Inside each rotor boom of a drone, five identical formers hold a thin two-part fairing on a carbon tube. Some also take a screw from a speed controller. Datum: the tube's axis; y sideways, z up, in mm.

- Tube: 30 diameter, bonded.
- Fairing: 0.9 sheet, 70 wide outside at z 12, top at z 22, bottom at z −23. A 0.4 strip laps its side seams inside.
- Where a controller hangs, the fairing has a raised floor whose upper face is at z −16.2.
- Controller, 115 g: 2.9 tapping screws from below at y +15.5 or −15.5, one per former.
- Power leads of up to 6 run along both sides of the tube, and a signal lead of 2 along one.
- Vibration from a 220 N rotor.
- 1,000 a year.

At 1,000 a year of one flat shape, laser-cut birch plywood is cheap and bonds to both tube and sheet. The thickness comes from the screw: a 2.9 mm tapping screw goes into the edge, and 9 mm leaves over 3 mm of wood on either side of it.

The outline follows the inside of the fairing and is cut flat at z −16.1 to stand on the raised floor. The tube's hole is 30.3 mm. Only 1 mm of wood would remain under it, so a 14 mm gap is cut there and the former saddles the tube.

Two upright slots, 20 × 10 mm, pass the leads on each side, and shallow notches clear the seam strips. Both pilot holes, 2.3 mm, are drilled in every piece, so one former fits either hand. They stop 9.5 mm up, just short of the tube's hole.

The part in build123d (millimetres):

```python
"""Boom former. Saddles the tube, passes the leads and the chine strips, and takes a speed controller's screw.

Drawn lying flat, with the tube's axis along z: x here is the brief's y, and y is its z."""

from build123d import *

BOND = 0.1
SEAM = 0.09  # each half shell stops this short of its parting
PILOT = 2.3  # for tapping screws of 2.9
BOOM_CHINE, BOOM_TOP, BOOM_BOTTOM = 12, 10, 35
BOOM_ROWS = [
    (220, 11, 6, 6), (228, 21, 7.5, 10), (250, 34, 9, 18), (280, 42, BOOM_TOP, 27), (325, 44, BOOM_TOP, 33), (370, 41, BOOM_TOP, 34),
    (440, 35, BOOM_TOP, BOOM_BOTTOM), (1570, 35, BOOM_TOP, BOOM_BOTTOM), (1640, 41, BOOM_TOP, BOOM_BOTTOM), (1690, 44, BOOM_TOP, BOOM_BOTTOM),
    (1745, 39, BOOM_TOP, BOOM_BOTTOM), (1810, 27, 9, 34), (1900, 23, 8, 32),
]
BOOM_WALL = 0.9
BOOM_FLAT = (0.68, 0.63)  # share of the width that is flat, above and below
BOOM_TUBE = (30, 26)
CHINE_STRIP = 0.4
CONTROLLER_Z = -17.2
CONTROLLER_BOLTS = (114, 31)
WELL_FLOOR = 1.1
FORMER = 9
MID_FORMER_X = 760


def between(rows, x, warp=float):
    """The row at x, on curves that pass through the given rows and never overshoot them."""
    at = [warp(r[0]) for r in rows]
    k = max(0, min(len(rows) - 2, sum(a <= warp(x) for a in at) - 1))
    h = at[k + 1] - at[k]
    t, out = (warp(x) - at[k]) / h, []
    for i in range(1, len(rows[0])):
        p, q, r = ((rows[j + 1][i] - rows[j][i]) / (at[j + 1] - at[j]) for j in (max(k - 1, 0), k, min(k + 1, len(rows) - 2)))
        a, b = (2 * u * v / (u + v) if u * v > 0 else 0 for u, v in ((p, q), (q, r)))
        out.append((1 + 2 * t) * (1 - t) ** 2 * rows[k][i] + t * (1 - t) ** 2 * h * a + t * t * (3 - 2 * t) * rows[k + 1][i] + t * t * (t - 1) * h * b)
    return out


def bezier(poles, t):
    return sum((p * w for p, w in zip(poles, ((1 - t) ** 3, 3 * t * (1 - t) ** 2, 3 * t * t * (1 - t), t ** 3))), Vector())


def spline(points):
    return Edge.make_spline(points, parameters=list(range(len(points))))


def lines(*points):
    return [Edge.make_line(a, b) for a, b in zip(points, points[1:])]


def inward(surface, x, t, depth, way, half=0):
    """The step, in the plane across x, that leads depth under a surface; half: room for a square-edged plate twice that thick."""
    normal = (surface(x + 0.05, t) - surface(x - 0.05, t)).cross(surface(x, t + 1e-4) - surface(x, t - 1e-4)).normalized() * -way
    across = Vector(0, normal.Y, normal.Z)
    return across.normalized() * ((depth + half * abs(normal.X)) / across.length)


def boom_curve(x, way, t):
    """A point of the boom's rounded flank, from its flat (t 0) to the chine (1)."""
    wide, top, bottom = between(BOOM_ROWS, x)
    high, flat = (top, BOOM_FLAT[0]) if way > 0 else (-bottom, BOOM_FLAT[1])
    poles = [(flat * wide, high), ((0.55 + 0.45 * flat) * wide, high), (wide - 0.12 * abs(high), 0.5 * high), (wide, 0)]
    return bezier([Vector(x, y, BOOM_CHINE + z) for y, z in poles], t)


def boom_edges(x, way, depth=0, half=0):
    """The boom's upper or lower outline at x, from the right chine to the left."""
    right = [boom_curve(x, way, k / 5) + inward(lambda u, v: boom_curve(u, way, v), x, k / 5, depth, way, half) for k in range(6)]
    a, b = right[-2:]
    right[-1] = b + (b - a) * ((BOOM_CHINE - b.Z) / (b.Z - a.Z))
    flipped = [Vector(p.X, -p.Y, p.Z) for p in right]
    return [spline(right[::-1]), *lines(right[0], flipped[0]), spline(flipped)]


def toward(point, way):
    return Plane(point, z_dir=way).location


def drill(holes):
    """Cuts holes (place, diameter, depth to either side of it) along each place's z, in the piece that is being built."""
    add([place * Rot(0, 0, 30) * Solid.make_cylinder(d / 2, 2 * deep, Plane.XY.offset(-deep)) for place, d, deep in holes], mode=Mode.SUBTRACT)


def chine_run(x, depth, more=0):
    """Points inside the right chine at x, from the upper shell down into the lower; more lengthens the run."""
    stops = [(1, 0.62 - 2 * more), (1, 0.76), (1, 0.9), (-1, 0.97), (-1, 0.93), (-1, 0.88 - more)]
    return [boom_curve(x, way, t) + inward(lambda u, v: boom_curve(u, way, v), x, t, depth, way) for way, t in stops]


def boom_outline(x, thick):
    """The boom's inner section at x, flat as seen from behind."""
    flat = Plane.YZ.offset(x).location.inverse()
    upper, lower = ([flat * edge for edge in boom_edges(x, way, BOOM_WALL + 0.1, thick / 2)] for way in (1, -1))
    upper = [edge.translate((0, 0.1, 0)) for edge in upper]
    return Face(Wire([*upper, *lines(upper[-1] @ 1, lower[-1] @ 1), *lower, *lines(lower[0] @ 0, upper[0] @ 0)]))


FORMER_SEAT = CONTROLLER_Z + WELL_FLOOR - SEAM + 0.05
FORMER_PILOT = 9.5


def former_pilots():
    return [toward((way * CONTROLLER_BOLTS[1] / 2, FORMER_SEAT, 0), (0, -1, 0)) for way in (-1, 1)]


chine = [Vector(p.Y, p.Z) for p in chine_run(MID_FORMER_X, BOOM_WALL + CHINE_STRIP + 2 * BOND, 0.02)]
notch = Face(Wire([spline(chine), *lines(chine[-1], chine[-1] + (10, 0), chine[0] + (10, 0), chine[0])]))
with BuildPart() as former:
    with BuildSketch():
        add(boom_outline(MID_FORMER_X, FORMER))
        add([notch, notch.mirror(Plane.YZ)], mode=Mode.SUBTRACT)
        with Locations((0, FORMER_SEAT)):
            Rectangle(100, 20, align=(Align.CENTER, Align.MAX), mode=Mode.SUBTRACT)
        Circle(BOOM_TUBE[0] / 2 + 0.15, mode=Mode.SUBTRACT)
        with Locations((0, -15)):
            Rectangle(14, 6, mode=Mode.SUBTRACT)
        with Locations((-23, 5), (23, 5)):
            SlotOverall(20, 10, rotation=90, mode=Mode.SUBTRACT)
    extrude(amount=FORMER / 2, both=True)
    drill([(place, PILOT, FORMER_PILOT) for place in former_pilots()])

result = former.part
```
